Ten rollers act as the teeth of a rotary table's pinion. Two of this part, facing each other, carry the rollers' ends: 400 a year. Heights are from the drive adapter's face, where the lower one sits.

- Rollers: 12 x 45.5 mm, on a 75 mm circle, with 0.7 mm of end float. Each end runs in a needle cup, 16 outside and 10 long with a 1.7 mm bottom, behind a seal 16 x 3 mm.
- Table gear: between +14.5 and +31.5. Its tips come within 27.2 mm of the pinion's axis, its neck above the teeth within 51.
- Adapter: 19.98 mm nose, 4 high; eight M6 threads on a 36 mm circle from 22.5 degrees; a 6 mm dowel at radius 25, 0 degrees, 6.5 high.
- Loads: 2 kN on a cup, 130 Nm.
- Both ends of a roller must line up. Greased.

A roller held at one end would tilt in its cup, so the pinion is split into two equal halves that meet hub to hub. One drawing serves both, because the hole pattern is symmetrical when turned over.

The cup sits 0.2 mm below the outer face; with the seal that takes 13.2 mm, so the rim is 13.5 thick. Roller, float, cup bottoms and setting add up to 50 mm, so each half is 25 high. The hub is 53 mm across and passes the gear's tips with 0.7 mm. The outside is 97 mm: 3 mm of steel outside each cup, and 2.5 mm to the gear's neck.

Holes for two 4 mm dowels between the hubs line the halves up. The drive dowel gets a radial slot, so the 20 mm bore alone centres the part.

It is turned in 42CrMo4, for strength in the thin rim. All ten cup seats and the dowel holes are bored in one set-up.

The part in build123d (millimetres):

```python
"""Pinion flange. Two of these stand hub to hub."""

import math
from build123d import *

PRESS = 0.02  # off the hole of a bought pin or cup that is pressed in; a pin that slips has so much on its hole
DOWEL_SLOT = 1  # beside a pilot, a dowel stands in a radial slot that is so much longer than wide
EDGE = 0.5  # lead-ins and broken edges
ROLLERS = 10
ROLLER_PCD = 75  # inside the pinion's rolling circle, so that the flank runs into the root without an edge
CHEEK_D = 97
CHEEK_T = 13.5
CHEEK_HUB_D = 53
CHEEK_H = 25
CHEEK_BORE = 20
PINION_PCD, PINION_SCREWS, CHEEK_DOWEL, CHEEK_DOWEL_R = 36, 8, (4, 30), 22.5  # the dowels enter before the rollers reach their seals
CHEEK_DOWEL_IN, CHEEK_SINK = CHEEK_DOWEL[1] / 2 + EDGE, (11, 8.5)
CUP_OD = 16
ADAPTER_T = 11
ISO_PCD = 50
ISO_DOWEL = (6, 24)
ISO_DOWEL_ANGLE = 0
ISO_DOWEL_IN = (ISO_DOWEL[1] - ADAPTER_T) / 2  # the m6 dowel goes through the adapter, and stands so deep in the H7 hole of the gearbox's output flange, and as deep in this part's slot
ISO_DOWEL_ROOM = ISO_DOWEL_IN + 1
CLEAR = {5: 5.5, 6: 6.6, 8: 9}
DOWN = (Align.CENTER, Align.CENTER, Align.MAX)


def polar(radius, angle, centre=(0, 0)):
    return (centre[0] + radius * math.cos(math.radians(angle)), centre[1] + radius * math.sin(math.radians(angle)))


def on_circle(pcd, angles, centre=(0, 0)):
    return [polar(pcd / 2, angle, centre) for angle in angles]


def evenly(count, first=0):
    return [first + 360 * k / count for k in range(count)]


ROLLER_HOLES = on_circle(ROLLER_PCD, evenly(ROLLERS, 90))
PINION_HOLES = on_circle(PINION_PCD, evenly(PINION_SCREWS, 180 / PINION_SCREWS))
CHEEK_DOWEL_HOLES = on_circle(2 * CHEEK_DOWEL_R, evenly(2, 90))
ISO_DOWEL_HOLE = polar(ISO_PCD / 2, ISO_DOWEL_ANGLE)
ISO_SLOT_ENDS = [polar((ISO_PCD + side * DOWEL_SLOT) / 2, ISO_DOWEL_ANGLE) for side in (-1, 1)]


def from_above(points, z):
    return [Location((x, y, z)) for x, y in points]


def from_below(points, z):
    return [Location((x, y, z), (180, 0, 0)) for x, y in points]


def drill(d, depth):
    """A hole into the face, at each current location."""
    Cylinder(d / 2, depth, align=DOWN, mode=Mode.SUBTRACT)


def countersink(d, size=EDGE):
    Cone(d / 2 - size, d / 2 + size, 2 * size, align=DOWN, mode=Mode.SUBTRACT)


def half_section(corners):
    """The face through (diameter, height[, chamfer]) corners that is revolved about z."""
    return Face(Wire.make_polygon([(r, 0, z) for r, z in chamfered(corners)]))


def chamfered(corners):
    """The (radius, height) points of an outline, its chamfers cut."""
    plain, points = [Vector(c[0] / 2, c[1]) for c in corners], []
    for k, corner in enumerate(corners):
        sides = (plain[k - 1], plain[(k + 1) % len(plain)])
        points += [plain[k] + (p - plain[k]).normalized() * corner[2] for p in sides] if len(corner) > 2 else [plain[k]]
    return [(p.X, p.Y) for p in points]


def drive_dowel_slot():
    """The dowel bears on its flanks only, and leaves the centring to the pilots."""
    with BuildSketch() as slot:
        SlotCenterPoint(ISO_DOWEL_HOLE, ISO_SLOT_ENDS[1], ISO_DOWEL[0] + PRESS)
    return slot.sketch


slot = drive_dowel_slot()
with BuildPart() as flange:
    revolve(half_section([(CHEEK_BORE, 0, EDGE), (CHEEK_D, 0, EDGE), (CHEEK_D, CHEEK_T, EDGE), (CHEEK_HUB_D, CHEEK_T), (CHEEK_HUB_D, CHEEK_H, EDGE), (CHEEK_BORE, CHEEK_H)]), Axis.Z)
    with Locations(from_below(ROLLER_HOLES, 0)):
        drill(CUP_OD - PRESS, CHEEK_T)
    with Locations(from_below(ROLLER_HOLES, 0) + from_above(ROLLER_HOLES, CHEEK_T)):  # lead-ins for the cups and for the seals
        countersink(CUP_OD)
    with Locations(from_below(PINION_HOLES, 0)):
        drill(CLEAR[6], CHEEK_H)
        drill(*CHEEK_SINK)
    with Locations(from_above(CHEEK_DOWEL_HOLES, CHEEK_H)):
        drill(CHEEK_DOWEL[0] - PRESS, CHEEK_DOWEL_IN)
        countersink(CHEEK_DOWEL[0])
    extrude(slot, amount=ISO_DOWEL_ROOM, mode=Mode.SUBTRACT)

result = flange.part
```
